A spraying quadcopter has a rectangular frame round its tank. This beam forms one long side and joins a front and a rear corner block. The datum is the beam's centre: y along it, z up.

- The blocks' shoulders face each other at y = ±204. Each is 50 wide and 80 high, and decks lie flush across the joint.
- From each shoulder a plug 46.6 x 76.6 mm, with 1.5 mm corner radii, reaches 36 mm inward. It has M5 threads from above and below at x = ±13, y = ±190.
- Four M5 bolts, in tubes of 8 mm outside diameter, cross the beam sideways at y = ±24, z = ±20. They clamp fittings on both side faces.
- Power leads and a 12 mm hose run from end to end inside. They pass each block through an unsealed 25 mm opening, centred at x = 0, z = 17.
- Worst bending in flight is 350 N m in the vertical plane, at mid-length.
- Spray chemicals and daily washing.
- 600 a year.

The beam must be hollow for the leads, fit over two plugs and take 350 N m. A constant box section does all three, so I saw it from 6063-T6 extrusion, drill it in a jig and anodise it against the spray.

The section is 50 x 80 mm with 1.5 mm walls, cut to 408 mm. Its 47 x 77 mm inside leaves 0.2 mm round each plug, which epoxy fills so that the joint can't work loose.

The weakest place under the full moment is at the cross bolts. With their holes taken out, the second moment of area is about 325,000 mm⁴: 350,000 x 40 / 325,000 = 43 MPa, far below the alloy's yield.

The cross holes are 8.2 mm, so the bolts' tubes pass right through and take the clamping load instead of the thin walls. At each end, two 5.5 mm holes go through top and bottom for the M5 screws that back up the bond.

Wash water gets in beside the leads, and without a drain it would stay there, because their openings lie about 40 mm above the beam's floor. So a 6 mm hole near each end goes through the bottom wall only, at x = 0, y = ±160, 5 mm clear of the plug and drilled before anodising. The section there keeps about 331,000 mm⁴, and the moment is highest at mid-length, so the cross bolts remain the weakest place. The beam would also fit upside down, so it must be assembled with its drains below.

The part in CadQuery (millimetres):

```python
"""Side beam."""

import cadquery as cq

SIDES = (1, -1)
CLEAR = {3: 3.4, 4: 4.5, 5: 5.5, 6: 6.6, 8: 8.5}
FRAME_H = 80
BEAM_X, BEAM_W, BEAM_WALL, BEAM_END = 250, 50, 1.5, 204
BEAM_SCREWS = [(BEAM_X - 13, BEAM_END - 14), (BEAM_X + 13, BEAM_END - 14)]
FIT = 0.2  # play of the bolts' tubes in the cross holes
CLIP_BOLT_Y, CLIP_BOLT_Z = 24, 20
CRUSH_D = 8
DRAIN_D, DRAIN_Y = 6, 160  # in the bottom wall, just clear of the plugs

screw_holes = (
    cq.Workplane("XY")
    .pushPoints([(x - BEAM_X, s * y) for x, y in BEAM_SCREWS for s in SIDES])
    .circle(CLEAR[5] / 2)
    .extrude(FRAME_H, both=True)
)
cross_holes = (
    cq.Workplane("YZ")
    .rarray(2 * CLIP_BOLT_Y, 2 * CLIP_BOLT_Z, 2, 2)
    .circle((CRUSH_D + FIT) / 2)
    .extrude(BEAM_W, both=True)
)
drains = (
    cq.Workplane("XY")
    .pushPoints([(0, s * DRAIN_Y) for s in SIDES])
    .circle(DRAIN_D / 2)
    .extrude(-FRAME_H)
)

beam = (
    cq.Workplane("XZ")
    .rect(BEAM_W, FRAME_H)
    .rect(BEAM_W - 2 * BEAM_WALL, FRAME_H - 2 * BEAM_WALL)
    .extrude(BEAM_END, both=True)
    .cut(screw_holes)
    .cut(cross_holes)
    .cut(drains)
)

result = beam
```
